A mains-powered control case, 430 mm wide and 235 mm high, needs its front. The operator reads and touches a screen there and switches the mains.

Positions count from the middle of the bottom edge, seen from the front.
- The frame's two posts have rebates 6 mm deep, 408 mm apart over their outer walls. The panel lies on their floors, and nothing but screen and switch may stand out past the posts.
- M4 threads in the frame: ±198.5 and ±66 mm across, at heights of 6 and 229 mm.
- Touch screen, 1.1 kg, centred at (−30, 117.5): cut-out 251 x 166 mm, +1/0. Its rim is 267 x 182 mm.
- Upright snap-in rocker switch at (168, 48): cut-out 22 mm wide and 28.5 mm high, or 0.2 mm higher in sheet over 1.5 mm.
- An earth lead from the case's floor ends inside at (132, 55).

It stands beside a lathe, in copper dust and light oil. 60 a year.

Everything here is an outline or a hole in one plane, so the panel is a flat laser-cut sheet, with no tooling to pay for at 60 a year. 5052 aluminium is powder-coated for the workshop.

- **Thickness:** 3 mm. The screen's opening takes 44 % of the area and leaves strips only 34 mm high above and below, and the operator presses on the screen. Sheet of 2 mm would be 3.4 times as flexible. In the 6 mm rebates, 3 mm also remains for button heads 2.2 mm high, so they stay behind the posts' front.
- **Outline:** 407.4 x 235 mm, with 0.3 mm of play at each post.
- **Openings:** 251.5 x 166.5 mm for the screen, the middle of its tolerance, and 22 x 28.7 mm for the switch, because the sheet is thicker than 1.5 mm.
- **Fixing:** eight 4.5 mm holes on the frame's threads.
- **Earth:** a metal front that holds a mains switch must be earthed. A 4 mm hole takes a clinch stud with a flush head, for the lead inside. Powder insulates, so the stud is pressed in before coating, and its thread and a 12 mm circle round it on the inner face are masked to stay bare.

The part in build123d (millimetres):

```python
"""Front panel. Origin under the middle of its inner face."""

from build123d import *

BOTH = (-1, 1)
CLEARANCE = {3: 3.4, 4: 4.5, 5: 5.5, 6: 6.6, 8: 9}
CASE_W = 430
CASE_H = 235
POST_W = 22
POST_REBATE_W = 11
SHEET_T = 2
SHEET_GAP = 0.3
FRONT_T = 3
SIDE_FLANGE_T = 8
CASE_SCREW_INSET = 16.5
END_SCREWS = [(s * (CASE_W / 2 - CASE_SCREW_INSET), CASE_H / 2 + t * (CASE_H / 2 - SHEET_T - SIDE_FLANGE_T / 2)) for s in BOTH for t in BOTH]
CASE_RAIL_T = SIDE_FLANGE_T
CASE_RAIL_Z = (SHEET_T + CASE_RAIL_T / 2, CASE_H - SHEET_T - CASE_RAIL_T / 2)
PANEL_SCREW_X = 66
PANEL_SCREWS = [(s * PANEL_SCREW_X, z) for z in CASE_RAIL_Z for s in BOTH]
ROCKER_AT = (168, 48)
ROCKER_CUT = (28.5, 22)
ROCKER_HOLE = (ROCKER_CUT[1], ROCKER_CUT[0] + 0.2)  # longer in a panel over 1.5 thick
SCREEN_AT = (-30, CASE_H / 2)
SCREEN_CUT = (251, 166)
SCREEN_HOLE = [side + 0.5 for side in SCREEN_CUT]  # the middle of the cut-out's +1/0
STUD_M = 4
FRONT_BOND_AT = (132, 55)

with BuildPart() as panel:
    with BuildSketch(Plane.XZ):
        with Locations((0, CASE_H / 2)):
            RectangleRounded(CASE_W - 2 * (POST_W - POST_REBATE_W + SHEET_GAP), CASE_H, 1)
        with Locations(*END_SCREWS, *PANEL_SCREWS):
            Circle(CLEARANCE[4] / 2, mode=Mode.SUBTRACT)
        with Locations(FRONT_BOND_AT):
            Circle(STUD_M / 2, mode=Mode.SUBTRACT)
        for place, cut in ((SCREEN_AT, SCREEN_HOLE), (ROCKER_AT, ROCKER_HOLE)):
            with Locations(place):
                Rectangle(*cut, mode=Mode.SUBTRACT)
    extrude(amount=FRONT_T)

result = panel.part
```
